About once a year the owner of a table clock changes its cell and sets the time from behind. This cover closes the opening and has to come off and go back by hand, with no tools. The opening is 110 mm across in the flat back of a drum of 1 mm aluminium sheet. Screw heads on the outside leave 116 mm clear round it. Inside, there is 111.5 mm clear across to a depth of 16 mm; the works lie deeper, 47 mm in. It carries no load but handling, and the works have their own dust case. Any mould must open straight, without side actions. 5,000 a year.

Snap catches suit a cover that is opened by hand, but they need length to bend without cracking. A flat disc has none, so I make the cover a dish 15 mm deep, moulded in ABS with a 1.5 mm wall. Three tongues, 6 mm wide, are cut free from its side and spring from its floor, with about 12 mm between catch and root.

Each catch stands 0.6 mm beyond the opening's edge. The strain is 1.5 × 1.5 × 0.6 / 12² = 0.9%, fine for ABS once a year. The catches have 45° backs, so they let go under a pull, at an estimated 8 N each, to be tested.

The slots run out through the 115 mm flange, which is cut away over each tongue, so the mould's core can reach the catches' backs without a slide. The wall has 1° of draft and 0.2 mm of play in the opening. A 22 mm hole, 36 mm above centre, takes a finger.

The part in OpenSCAD (millimetres):

```openscad
// Lid. Its flange lies on the drum's back at z = 0; the barbs' 45 degree backs bear on the inner edge of the opening.

$fn = 360;

DRUM_T = 1;
HATCH_D = 110;
DRAFT = 1;
PLAY = 0.2;
LID_D = 115;
LID_T = 1.5;
LID_DEEP = 15;
FINGER_D = 22;
FINGER_Y = 36;
TONGUES = 3;
TONGUE_ANGLE = 30;
TONGUE_W = 6;
SLOT_W = 3;
BARB = 0.6;
BARB_LEAD = 5;
LEAN = tan(DRAFT);
EPS = 0.01;

wall = HATCH_D / 2 - PLAY;
edge = HATCH_D / 2;
crest = DRUM_T + BARB;
floor = wall - LID_DEEP * LEAN;

// An arc that rounds the corner between the level floor and the leaning wall.
function rounded(corner, r, from, to, steps = 24) = [
    for (i = [0 : steps])
        let (a = from + (to - from) * i / steps)
        [corner[0] + r * (LEAN - 1 / cos(DRAFT) + cos(a)), corner[1] - r + r * sin(a)]
];

// A section of (r, z) corners, revolved about z.
module turned(corners, arc = 360) {
    rotate_extrude(angle = arc) polygon(corners);
}

// A body repeated for each tongue, the first one turned to the start angle.
module at_tongues(start) {
    for (i = [0 : TONGUES - 1])
        rotate(start + i * 360 / TONGUES) children();
}

// A section swept across each of the lid's tongues.
module tongue_sectors(corners) {
    arc = (TONGUE_W + SLOT_W) / (HATCH_D / 2) * 180 / PI;
    at_tongues(TONGUE_ANGLE - arc / 2) turned(corners, arc);
}

// The slots that free the tongues from the dish's wall.
module lid_slots() {
    length = LID_D - HATCH_D + SLOT_W;
    inset = 2 * LID_DEEP * LEAN;
    at_tongues(TONGUE_ANGLE)
        for (side = [-1, 1])
            translate([HATCH_D / 2, side * (TONGUE_W + SLOT_W) / 2, LID_DEEP - LID_T])
                mirror([0, 0, 1])
                    linear_extrude(LID_DEEP + EPS, scale = [length / (length - inset), SLOT_W / (SLOT_W - inset)])
                        square([length - inset, SLOT_W - inset], center = true);
}

// The dish and its flange, rounded inside and outside the floor's rim.
module dish() {
    turned(concat(
        [[0, LID_DEEP], [0, LID_DEEP - LID_T]],
        rounded([floor - LID_T, LID_DEEP - LID_T], LID_T / 2, 90, DRAFT),
        [[wall - LID_T, -LID_T], [LID_D / 2, -LID_T], [LID_D / 2, 0], [wall, 0]],
        rounded([floor, LID_DEEP], 1.5 * LID_T, DRAFT, 90)
    ));
}

module lid() {
    difference() {
        union() {
            difference() {
                dish();
                tongue_sectors([[wall, -LID_T - EPS], [LID_D, -LID_T - EPS], [LID_D, EPS], [wall, EPS]]);
            }
            tongue_sectors([[edge - BARB, DRUM_T - BARB], [edge + BARB, crest], [edge - BARB, crest + BARB_LEAD]]);
        }
        lid_slots();
        translate([0, FINGER_Y, LID_DEEP - LID_T - EPS])
            cylinder(d = FINGER_D, h = LID_T + 2 * EPS);
    }
}

lid();
```
